A drone's rudder swings on a single long pin. With two rudders an aircraft, 120 pins are needed a year.

Places are along the hinge line, from its foot:
- Three plastic lugs on the fin, each 5 mm thick, centred at 86, 161 and 240 mm, with 3.1 mm holes. The pin is glued to the fin.
- The rudder's hole is 3.3 mm. It starts at 70 mm, where it is blind, and opens at the rudder's top at about 262 mm. Nothing may stand out there, as a cap follows closely.
- The pin is pushed in from the top, and has to find each lug unseen.
- Air load on the rudder is about 15 N; travel is 25 degrees each way.
- Salt spray reaches it, and nobody oils it.

Load is no issue here: 15 N is shared by three lugs. Straightness, a smooth surface and resistance to salt are what the pin needs. Ground stainless rod has the first two as bought, but 304, the grade chosen so far, pits where salt water stands in the narrow holes. The grade must change to 316, which resists salt better, before the pin is made. It is cut to length and chamfered.

At 3 mm the pin has 0.1 mm of play in the lugs, for a little glue, and 0.3 in the rudder, which turns freely on it.

It is 186 mm long. Resting on the hole's floor at 70 mm, it ends at 256, so it passes all three lugs and stays about 6 mm below the rudder's top. Both ends have a 1 mm chamfer that leaves a 1 mm flat. This centres the pin in each lug as it is pushed down, and it can go in either end first.

CAD program (FreeCAD, mm):

```python
"""Rudder pin. Z = 0 is its lower end, 70 mm up the hinge line from the foot."""

import FreeCAD as App
import Part
from FreeCAD import Vector

HINGE_D = 3
ROD_LEAD = 1
RUDDER_WIRE = (70, 256)
length = RUDDER_WIRE[1] - RUDDER_WIRE[0]

pin = Part.makeCylinder(HINGE_D / 2, length, Vector(0, 0, 0), Vector(0, 0, 1))
end_edges = [e for e in pin.Edges if isinstance(e.Curve, Part.Circle)]

result = pin.makeChamfer(ROD_LEAD, end_edges)
Part.show(result)
```
